A drone's centre frame is two thin plates, 30 mm apart. Between neighbouring arms nothing stops one plate sliding over the other, so a brace is needed there.
- Stands between the plates' inner faces, 30 mm high.
- The lower plate, 1.2 mm thick, has two M3 clearance holes, 47 mm to either side of the brace's middle. The upper, 1.5 mm thick, has one at the middle. All three lie in one line seen from above.
- M3 × 6 screws come from outside the plates.
- With both rotors on one side at full thrust, 42 N of vertical shear crosses each brace. Stiffness counts for more than strength.
- As light as practical; 160 a year.

Three fixing points, two below and one above, suggest a flat triangle without its base: two struts from the feet to the top. Each carries its load along its length, which is stiffer for its weight than a plate in bending.

The struts rise 27 mm over 47 mm, about 30°, so 42 N of shear puts 84 N into one. At 2 × 6 mm that is 7 MPa. Taken as pinned over 54 mm, such a strut buckles at π² × 69,000 × 4 / 54² = 930 N, so it could be thinner, but 2 mm is a comfortable width to mill.

Feet and top are 6 mm blocks with M3 threads, which leave 1.5 mm of metal beside each thread and take all of the screw that passes the plate. I mill the profile from 6061 plate, with every inside corner at 2.1 mm for the cutter, then drill and tap on edge in a jig.

The part in build123d (millimetres):

```python
"""Frame brace. Two struts between the plates, from one arm's root to the next. Four of them carry the shear of roll and pitch.
It is drawn lying flat: y runs up from the lower plate's inner face, and x = 0 is the brace's middle."""

from math import atan2, degrees, hypot
from build123d import *

FRAME_H = 30
SPACER_T = 6
SPACER_RIM = 1.5
SPACER_CORNER = 2.1
BRACE_FOOT = 47
BRACE_BAR = 2
HANG = (Align.CENTER, Align.CENTER, Align.MAX)
UPRIGHT = Rot(90, 0, 0)  # turns the screw holes to run along y


def brace_outline():
    with BuildSketch(mode=Mode.PRIVATE) as outline:
        rise = FRAME_H - 2 * SPACER_RIM
        for s in (1, -1):
            with Locations((s * BRACE_FOOT / 2, FRAME_H / 2)):
                Rectangle(hypot(BRACE_FOOT, rise), BRACE_BAR, rotation=-s * degrees(atan2(rise, BRACE_FOOT)))
        with Locations((BRACE_FOOT, SPACER_T / 2), (-BRACE_FOOT, SPACER_T / 2), (0, FRAME_H - SPACER_T / 2)):
            Rectangle(SPACER_T, SPACER_T)
        # close every inside corner to the cutter's radius
        offset(amount=SPACER_CORNER)
        offset(amount=-SPACER_CORNER)
    return outline.sketch


with BuildPart() as brace:
    extrude(brace_outline(), amount=SPACER_T, dir=(0, 0, -1))
    with Locations([Pos(x, 0, -SPACER_T / 2) * UPRIGHT for x in (-BRACE_FOOT, 0, BRACE_FOOT)]):  # M3
        Cylinder(1.5, FRAME_H, align=HANG, mode=Mode.SUBTRACT)

result = brace.part
```
